The pilot arms the drone by pushing a plug into its left side. The skin there is only 0.7 mm thick, so the plug's socket needs a bracket behind it, bonded to skin and frame.

Measure from the socket's centre, on the inside of the skin. The socket body is 31.6 mm long fore and aft and 15.6 high, and reaches 17 inward. Two M3 screws, 22 ahead and 22 behind, come through the skin with 5 mm to spare. The heavy leads leave inward.

A plywood frame stands ahead, its rear face 28 mm from the centre. It reaches 36 mm inward from the skin, but an upright slot takes away the part between 9 and 27.

Pulling the plug takes about 60 N. We need 60 a year.

At 60 a year this is a print, in ASA. It lies on its face, so the side that bonds to the skin comes out flat.

The face is 2 mm thick and 24 high, with a 32 x 16 mm window for the socket. Behind each screw a 9 mm boss, 6 deep, takes a brass insert, because M3 threads in plastic would not last.

The foot that meets the frame is 33 mm deep. A shorter one would end in the frame's slot; this one spans it and lands on wood on both sides. Pulling gives 60 x 28 = 1.7 N m, or 66 N on each land, 25.5 mm apart. On the smaller land that is 0.5 MPa in the glue, even without the skin's help.

Two 2 mm cheeks carry the load to the foot. They taper to 6 mm at the rear, and the inner side stays open for the leads.

CAD program (build123d, mm):

```python
"""Arming bracket. Its face lies on z = 0 against the skin, with x down and y aft. Two cheeks and a foot tie it to the rear wing frame."""

import math
from bisect import bisect
from itertools import accumulate
from build123d import *

SHELL_WALL = 0.7
GLUE = 0.12
LEAN = 1.5  # draft at the crown, the belly and the sides of the nose cover
NOSE_TIP, NOSE_SEAM, TAIL_END = -1218, -835, 1613
NOSE_ROWS = [(NOSE_TIP, 9, -58, -40, -49, 2.2, 2.2), (-1214, 22, -72, -24, -49, 2.2, 2.2), (-1204, 37, -88, -3, -48, 2.2, 2.3),
             (-1180, 57, -107, 29, -46, 2.3, 2.5), (-1130, 82, -128, 71, -44, 2.6, 2.8), (-1060, 103, -143, 104, -42, 3.2, 3.1),
             (-980, 115, -150, 123, -42, 4.2, 3.4), (-900, 120, -151, 130, -42, 5.4, 3.6), (NOSE_SEAM, 121, -150, 131, -42, 5.9, 3.6)]
BODY_ROWS = [(NOSE_SEAM, 120, -150, 131, 0, 4.5, 4.5), (-740, 120, -146, 134, 0, 4.5, 4.5), (-520, 120, -136, 141, 0, 4.5, 4.5),
             (-200, 120, -128, 148, 0, 4.5, 4.5), (-40, 120, -125, 148, 0, 4.5, 4.5), (200, 119, -120, 133, 0, 4.5, 4.5),
             (520, 114, -110, 120, 0, 4.5, 4.5), (720, 110, -98, 114, 0, 4.5, 4.5), (880, 110, -79, 103, 0, 4.5, 4.5),
             (1000, 97, -60, 93, 12, 4.3, 4.3), (1130, 82, -34, 87, 26, 4, 4), (1260, 70, -14, 82, 36, 3.8, 3.8),
             (1450, 58, 10, 78, 45, 3.5, 3.5), (1560, 51, 25, 76, 51, 3.2, 3.2), (1598, 44, 31, 73, 52, 3, 3), (TAIL_END, 28, 41, 66, 53, 2.6, 2.6)]
ARMING_AT, ARMING_WINDOW, ARMING_SCREWS = (169, -8), (32, 16), 22  # in the left side, screwed to a bracket on the rear wing frame
PLY = 3
WING_FRAMES = {"Front wing frame": (-140, 78, 128), "Rear wing frame": (138, 82, 106)}  # station, and the height of the tabs that carry the root ribs
HIGH = (Align.CENTER, Align.CENTER, Align.MAX)


def sin(degrees):
    return math.sin(math.radians(degrees))


def tan(degrees):
    return math.tan(math.radians(degrees))


def facing(origin, z_dir, x_dir=None):
    return Plane(origin=origin, x_dir=x_dir, z_dir=z_dir).location


def between(rows, station):
    """The row at any station, on curves that pass through the given rows and never overshoot them."""
    rates = [[(v - u) / (b[0] - a[0]) for u, v in zip(a, b)] for a, b in zip(rows, rows[1:])]
    slopes = [rates[0], *([2 * p * q / (p + q) if p * q > 0 else 0 for p, q in zip(a, b)] for a, b in zip(rates, rates[1:])), rates[-1]]
    k = min(max(bisect([r[0] for r in rows], station) - 1, 0), len(rows) - 2)
    h = rows[k + 1][0] - rows[k][0]
    t = (station - rows[k][0]) / h
    return [(1 + 2 * t) * (1 - t) ** 2 * a + t * (1 - t) ** 2 * h * p + t * t * (3 - 2 * t) * b + t * t * (t - 1) * h * q
            for a, b, p, q in zip(rows[k], rows[k + 1], slopes[k], slopes[k + 1])]


def stations(first, last, count):
    return [first + (last - first) * k / count for k in range(count + 1)]


def hull_row(station, nose=False):
    return between(NOSE_ROWS if nose else BODY_ROWS, station)


def hull_points(station, nose):
    """Evenly spaced points on the left half of a section, from the crown to the belly, each with its outward normal."""
    _, half, belly, crown, mid, above, below = hull_row(station, nose)
    points = []
    for high, power, way in ((crown - mid, above, 1), (mid - belly, below, -1)):
        out = [sin(t) ** (2 / power) for t in stations(0, 90, 200)]
        lean = tan(LEAN) * high if nose and way > 0 else 0
        fine = [((half - lean * rise) * s, mid + way * (high - tan(LEAN) * half * s) * rise) for s, rise in zip(out, out[::-1])]
        run = [0, *accumulate(map(math.dist, fine, fine[1:]))]
        quarter = [(Vector(0, station, fine[0][1]), Vector(0, 0, way))]
        for s in stations(0, run[-1], 8)[1:-1]:
            k = bisect(run, s) - 1
            start, end = (Vector(x, station, z) for x, z in fine[k:k + 2])
            along = (end - start).normalized()
            quarter.append((start + along * (s - run[k]), Vector(-along.Z, 0, along.X) * way))
        points += quarter + [(Vector(half, station, mid), Vector(1, 0, 0))] if way > 0 else quarter[::-1]
    return points


def hull_curve(station, inset=0.0, nose=False, length=0):
    """The left half of a section, inset square to the skin; with a length, what stays clear of the skin that far aft."""
    points = []
    for (point, normal), (ahead, _), (behind, _) in zip(*(hull_points(station + step, nose) for step in (0, -0.5, 0.5))):
        flare = (behind - ahead).dot(normal)
        points.append(point - normal * (inset * math.hypot(1, flare) + max(0, -flare * length)))
    ways = [Vector(way, 0, -tan(LEAN)).normalized() * (points[i] - points[i + way]).length for way, i in ((1, 0), (-1, -1))]
    return Edge.make_spline(points, ways, parameters=list(range(len(points))), scale=False)


def crossing(curve, axis, value):
    """Where along a curve one coordinate, which only rises or only falls, has a value."""
    low, high = 0, 1
    rising = tuple(curve @ 1)[axis] > tuple(curve @ 0)[axis]
    for _ in range(22):
        mid = (low + high) / 2
        low, high = (mid, high) if (tuple(curve @ mid)[axis] < value) == rising else (low, mid)
    return mid


def on_skin(y, z, nose=False):
    """A place on the left skin, its z axis outward and its x axis down the section."""
    here, behind = (hull_curve(y + step, 0, nose) for step in (0, 1))
    t = crossing(here, 2, z)
    return facing(here @ t, (here % t).cross(behind @ t - here @ t), here % t)


AFT = (0, 1, 0)

(length, width), wall, deep = ARMING_WINDOW, 2, 33
place = on_skin(*ARMING_AT) * Pos(0, 0, -SHELL_WALL - GLUE)
half, end = width / 2 + 2 * wall, ARMING_SCREWS + 5
with BuildPart() as part:
    with BuildSketch(Plane.YZ):
        Polygon((-end - 5, 0), (-end - 5, -deep), (-end + 2, -deep), (end, -3 * wall), (end, 0), align=None)
    extrude(amount=half, both=True)
    with Locations((0, wall - end, -wall)):
        Box(2 * (half - wall), 2 * end, deep, align=(Align.CENTER, Align.MIN, Align.MAX), mode=Mode.SUBTRACT)
    with GridLocations(1, 2 * ARMING_SCREWS, 1, 2):
        Cylinder(4.5, 3 * wall, align=HIGH)
        CounterBoreHole(1.7, 2, 5, deep / 4)  # for brass inserts
    with BuildSketch():
        RectangleRounded(width, length, 3.5)
    extrude(amount=-wall, mode=Mode.SUBTRACT)
    split(bisect_by=Plane(place.inverse() * facing((0, WING_FRAMES["Rear wing frame"][0] + PLY + 0.1, 0), AFT)))

result = part.part
```
